- Job: stirs silicone oil inside a hollow heating block at 6,000 rpm, for years without service.
- Datum: middle of the channel, on the axis; x toward the driven end.
- Channel: x ±18.75, 6 mm wide, 2.6 mm above the axis and 3.4 mm below.
- It goes in lengthwise through a 5 mm hole.
- Driven end: a steel bore of 4.2 mm, from x = 18.75 to a flat floor at 26.35. A ring magnet, 4 mm outside, 1.5 mm bore, 3 mm long, must ride in it close to the floor. A second magnet beyond the floor turns it and pulls it outward.
- Other end: a steel bore of 2 mm, 2.6 mm deep from x = −18.75.
- Torque: slips at 1.3 N mm.
- Oil up to 100 °C.
- Two per instrument, 2,000 a year.

PEEK runs on steel in hot oil without bushes and keeps its size at 100 °C, so blade, journals and magnet seat can be one piece.

A flat blade, 4 x 1.4 mm on a 2.4 mm core, stirs the oil. Collars of 4.4 mm close its ends and still pass the 5 mm hole.

At the driven end a 4.12 mm journal leaves 0.08 mm in the bore. A 1.45 mm tail beyond it carries the magnet and stands 0.2 mm proud of it. The magnets pull the paddle outward, so the tail's small end takes the thrust on the floor, where rubbing speed and friction torque are low, and the magnet itself never touches. The other journal is 1.95 mm, 0.05 mm under its bore, and ends short of the bottom.

The part is moulded with the parting line along the blade and the gate on its free edge. The journals are moulded oversize and turned, because a parting line in a bearing would wear it.

The part in FreeCAD (millimetres):

```python
"""Paddle, about the brief's datum; the brief's x is z here. The magnets draw its tail against the floor of the drive bearing. stock: what the moulding has more on its journals."""

import FreeCAD as App
import Part
from FreeCAD import Vector

ROOM_L = 37.5
PADDLE_D = 4.4
BLADE_W = 4
SHAFT_D = 2
TAIL_D = 1.5
CAN_BORE = 4.2
CAN_L = 8
CAN_FLOOR = 0.4
MAGNET_X = 23.1


def slab(length, width, start, end):
    return Part.makeBox(length, width, end - start, Vector(-length / 2, -width / 2, start))


def turned(*profile):
    """Revolves a profile of (radius, z) about z."""
    points = [Vector(r, 0, z) for r, z in profile]
    section = Part.Face(Part.makePolygon(points + points[:1]))
    return section.revolve(Vector(0, 0, 0), Vector(0, 0, 1), 360)


def rod(d, start, end):
    return Part.makeCylinder(d / 2, end - start, Vector(0, 0, start))


COLLAR, JOURNAL_R, CAN_JOURNAL_R, TAIL_R = ROOM_L / 2 - 0.25, (SHAFT_D - 0.05) / 2, (CAN_BORE - 0.08) / 2, (TAIL_D - 0.05) / 2
DRIVEN_END = [(TAIL_R, ROOM_L / 2 + CAN_L - CAN_FLOOR - 0.05), (TAIL_R, MAGNET_X - 0.2), (CAN_JOURNAL_R, MAGNET_X - 0.2), (CAN_JOURNAL_R, COLLAR)]
BLIND_END = [(JOURNAL_R - 0.3, -COLLAR - 2.6), (JOURNAL_R, -COLLAR - 2.2), (JOURNAL_R, -COLLAR)]
stock = 0

paddle = rod(SHAFT_D + 0.4, -COLLAR, COLLAR)
paddle = paddle.fuse(slab(BLADE_W, 1.4, -COLLAR, COLLAR))
paddle = paddle.fuse(rod(PADDLE_D, COLLAR - 2, COLLAR))
paddle = paddle.fuse(rod(PADDLE_D, -COLLAR, 2 - COLLAR))
for end in (DRIVEN_END, BLIND_END):
    paddle = paddle.fuse(turned((0, end[0][1]), *[(r + stock, z) for r, z in end], (0, end[-1][1])))

result = paddle.removeSplitter()
Part.show(result)
```
